- Holds the right edge of a service hatch in a robot's rear skirt, level with the skin around it.
- Datum: the robot's axis and the floor; the right side is -x, the back +y.
- Skirt: 3 mm ABS, a bell, outer radius 255 at z = 100 and about 230 at z = 284. Its opening ends at x = -124.
- Hatch: 3 mm thick, edge at x = -123, from z = 100 up to 283. Two M4 screws hold this side at x = -115, z = 125 and 258, square to the skin.
- A battery 160 wide slides out through the middle; leave at least 20 beside it.
- The hatch comes off at every battery service, so its threads must last.
- No fastener may show on the skirt itself. 150 a year.

The rail has to fit the inside of a bell that curves both ways. Bent sheet won't follow that, and a mould isn't worth it for 150, so I print it in PA12.

It is a strip 3 mm thick from x = -108 to -136, as tall as the opening. The outer 12 mm are bonded behind the skirt, with a glue line of 0.15, so nothing shows outside. The hatch rests on the inner part, lapping it by 15 mm. Skirt and hatch are equally thick, so their faces come out level to within the glue line.

A thread cut in nylon would wear with repeated opening. Behind each screw stands a boss 11 across, square to the skin, with a 5 mm hole for an M4 insert 8 long. That leaves 3 mm of wall round it. The bosses lean inward with the skin and reach x = -104, still 24 mm from the battery.

The model, in FreeCAD:

```python
"""Right hatch rail."""

import math

import FreeCAD as App
import Part
from FreeCAD import Vector

WALL = 3  # vacuum-formed shells
BOND = 0.15  # glue line
BELL = [(255.5, 70), (255, 100), (254, 160), (250, 210), (243, 245), (232, 280), (216, 315), (198, 345), (183, 371), (167, 397)]  # radius, height
LAP = 8
HATCH_W, HATCH_H, HATCH_Z, HATCH_WAY, HATCH_SCREW_X, HATCH_SCREW_Z = 248, 184, 192, 216, 115, (125, 258)  # service hatch and the way between its rails

INSERT_D = 5


def spline(points):
    curve = Part.BSplineCurve()
    curve.interpolate(points)
    return curve


def bell(wall=0.0):
    """The skirt's body, wall inside its skin."""
    line = spline([Vector(r, 0, z) for r, z in BELL])
    edge = line.toShape()
    points = []
    for point in line.discretize(Number=25):
        way = edge.tangentAt(line.parameter(point))
        points.append(point + Vector(-way.z, 0, way.x) * wall)
    rest = Part.makePolygon([points[-1], Vector(0, 0, points[-1].z), Vector(0, 0, points[0].z), points[0]])
    profile = Part.Face(Part.Wire([spline(points).toShape()] + rest.Edges))
    return profile.revolve(Vector(0, 0, 0), Vector(0, 0, 1), 360)


def block(x0, x1, y0, y1, z0, z1):
    return Part.makeBox(x1 - x0, y1 - y0, z1 - z0, Vector(x0, y0, z0))


def hole(d, place, start=-20, end=20):
    return Part.makeCylinder(d / 2, end - start, Vector(0, 0, start)).transformed(place.toMatrix())


def spun(angle):
    return App.Placement(Vector(0, 0, 0), App.Rotation(Vector(0, 0, 1), angle))


def facing(radius, z, angle=0.0, dip=0.0):
    """A place at that angle from the front, whose z looks outward and dip degrees down."""
    return spun(angle) * App.Placement(Vector(0, -radius, z), App.Rotation(Vector(1, 0, 0), 90 + dip))


def on_back(x, z):
    """A place on the skin of the rear skirt, whose z stands square to it."""
    side = spline([Vector(r, 0, h) for r, h in BELL])
    hit = side.intersectCS(Part.Plane(Vector(0, 0, z), Vector(0, 0, 1)))[0][0]
    at = Vector(hit.X, hit.Y, hit.Z)
    way = side.toShape().tangentAt(side.parameter(at))
    return facing(at.x, z, 180 - math.degrees(math.asin(x / at.x)), math.degrees(math.atan2(way.x, way.z)))


def make_left_hatch_rail():
    """Bonded behind the edge of the rear skirt's opening."""
    inner, outer = HATCH_WAY / 2, HATCH_W / 2 + 1.5 * LAP
    seats = [on_back(HATCH_SCREW_X, z) for z in HATCH_SCREW_Z]
    rail = block(inner, outer, 100, 300, HATCH_Z - HATCH_H / 2, HATCH_Z + HATCH_H / 2)
    rail = rail.common(bell(WALL + BOND)).cut(bell(2 * WALL + BOND))
    rail = rail.fuse([hole(11, place, start=-WALL - 10, end=-WALL - 0.1) for place in seats]).removeSplitter()
    return rail.cut([hole(INSERT_D, place, end=0) for place in seats])


piece = make_left_hatch_rail()

result = piece.mirror(Vector(0, 0, 0), Vector(1, 0, 0))
Part.show(result)
```
